The belly plate of a small drone has a notch through which a USB-C plug reaches the video transmitter from below. Your part shuts the electronics bay over that notch and still leaves room for an angled plug, at least 15 mm long in front of the port and 3 mm above the plate.

Put the origin at the transmitter's centre on the plate's top face, with u toward the port and v to its left. The notch starts at u 15, spans v −8.5 to 11.7 and is open outward. The transmitter ends at u 15.25. Up to v 4.3 the bay's wall is an arc of 48.1 mm radius about (80.7, −2.2); from there it bends back on an arc of 18 mm radius about (15.3, 6.8). A soft retainer fills the corner inside u 19.4 and below v −7. M2 threads in the plate wait at (25, −11.8) and (19.6, 15); their screws are driven from inside the bay. It carries no load but vibration. 3,000 a year.

The transmitter's face and the bay's wall already close two sides of the plug's room. A hood with open ends is therefore enough, and it leaves the plug the full 17 mm between them.

It is milled from 7075, which allows thin walls: 1 mm at the sides and 0.9 in the roof. The outside is cut first, then the hood is hollowed from below. It stands 4 mm high, so 3.1 mm is free above the plate across the notch's whole 20.2 mm.

The inner edge lies at u 16.3, about 1 mm from the transmitter. One inner corner steps back to u 19.8 to clear the retainer. The outer edge follows both arcs of the wall with 0.3 mm of play, so the cover drops in without scraping. Two ears, 1 mm thick, reach sideways to the threads and keep the screws out of the plug's way.

The part in build123d (millimetres):

```python
"""Access cover. A hood over the port notch, out to the bay's wall: it shuts the bay, and leaves 17 mm before the transmitter's port for a USB-C plug from below."""

from math import hypot, radians, sin, sqrt, tan
from build123d import *

WHEELBASE = 153
MOTOR_Y = 55.5
MOTOR_X = sqrt((WHEELBASE / 2) ** 2 - MOTOR_Y ** 2)
CLEAR_M2 = 2.2
BORE_R = 46.5
GUARD_WALL = 1.6
SADDLE_Y = 15.6
BROW_X = 32
TUB_X, TUB_TURN = -6, 45
PORT_V = (-8.5, 11.7)
COVER_HOLES = [(25, -11.8), (19.6, 15)]
COVER_H, COVER_WALL, COVER_ROOF, COVER_EAR_R, COVER_EAR_T = 4, 1, 0.9, 2.2, 1
COVER_U, COVER_STEP, COVER_GAP = 16.3, (19.8, -6.6), 0.3  # inner edge, the corner that clears the retainer, and play to the bay's wall


def rounded(corners):
    """A face with straight sides through corners (x, y) or (x, y, radius)."""
    if sum(a[0] * b[1] - a[1] * b[0] for a, b in zip(corners, [*corners[1:], corners[0]])) < 0:
        corners = corners[::-1]
    points, turns, edges = [Vector(c[0], c[1]) for c in corners], [], []
    for i, (corner, p) in enumerate(zip(corners, points)):
        r = corner[2] if len(corner) > 2 else 0
        back, on = (points[i - 1] - p).normalized(), (points[(i + 1) % len(points)] - p).normalized()
        half = radians(back.get_angle(on)) / 2
        turns.append((p + back * (r / tan(half)), p + (back + on).normalized() * (r / sin(half) - r), p + on * (r / tan(half))) if r else (p,))
    for turn, following in zip(turns, [*turns[1:], turns[0]]):
        if len(turn) == 3:
            edges.append(Edge.make_three_point_arc(*turn))
        edges.append(Edge.make_line(turn[-1], following[0]))
    return Face(Wire(edges))


def arc_chain(circles):
    """A face bounded by arcs that run tangent into each other: (x, y, radius), negative where the outline is hollow."""
    edges = []
    for before, (x, y, r), after in zip([circles[-1], *circles], circles, [*circles[1:], circles[0]]):
        centre = Vector(x, y)
        start, end = (centre + (Vector(c[0], c[1]) - centre).normalized() * abs(r) for c in (before, after))
        edges.append(Edge.make_tangent_arc(start, Vector(0, 0, r).cross(start - centre).normalized(), end))
    return Face(Wire(edges))


def milled(face, radius=1.05):
    """A pocket's outline with the round corners that a cutter leaves; an island's, if the radius is negative."""
    pocket = Face(face.outer_wire().offset_2d(-radius).offset_2d(radius))
    return pocket if pocket.normal_at().Z > 0 else -pocket


def bay_outline(radius):
    """The inside of the bay's walls, which run at this radius about the motors."""
    side, nose = hypot(MOTOR_X, MOTOR_Y - SADDLE_Y) - radius, hypot(MOTOR_X - BROW_X, MOTOR_Y) - radius
    tail = hypot(4, MOTOR_Y) - radius
    return arc_chain([(BROW_X, 0, nose), (MOTOR_X, MOTOR_Y, -radius), (0, SADDLE_Y, side), (-MOTOR_X, MOTOR_Y, -radius), (-MOTOR_X - 4, 0, tail),
                      (-MOTOR_X, -MOTOR_Y, -radius), (0, -SADDLE_Y, side), (MOTOR_X, -MOTOR_Y, -radius)])


TUB = Pos(TUB_X, 0) * Rot(0, 0, TUB_TURN)  # from the drone's centre to the transmitter's, turned to its directions: u toward the port, v to its left


def slot(a, b, width):
    with BuildSketch() as face:
        SlotCenterPoint(((a[0] + b[0]) / 2, (a[1] + b[1]) / 2), b, width)
    return face.face()


def cover_outline(ears=False):
    """The hood's plan, in u and v from the transmitter's centre."""
    (step_u, step_v), v0, v1 = COVER_STEP, PORT_V[0] - COVER_WALL, PORT_V[1] + COVER_WALL
    with BuildSketch() as plan:
        add(rounded([(COVER_U, step_v, 0.5), (step_u, step_v, 1.6), (step_u, v0, 0.5), (40, v0), (40, v1), (COVER_U, v1, 0.5)]))
        add(TUB.inverse() * bay_outline(BORE_R + GUARD_WALL + COVER_GAP), mode=Mode.INTERSECT)
        for u, v in COVER_HOLES if ears else ():
            add(slot((u, v), (u, 0), 2 * COVER_EAR_R))
    return milled(plan.face(), -1.05) if ears else plan.face()


def cover_room():
    return rounded([(u, v, 1.6) for u, v in ((COVER_U - 3, PORT_V[0]), (36, PORT_V[0]), (36, PORT_V[1]), (COVER_U - 3, PORT_V[1]))])


with BuildPart() as cover:
    extrude(cover_outline(ears=True), amount=COVER_EAR_T)
    extrude(cover_outline(), amount=COVER_H)
    extrude(cover_room(), amount=COVER_H - COVER_ROOF, mode=Mode.SUBTRACT)
    with Locations(*COVER_HOLES):
        Hole(CLEAR_M2 / 2)

result = cover.part
```
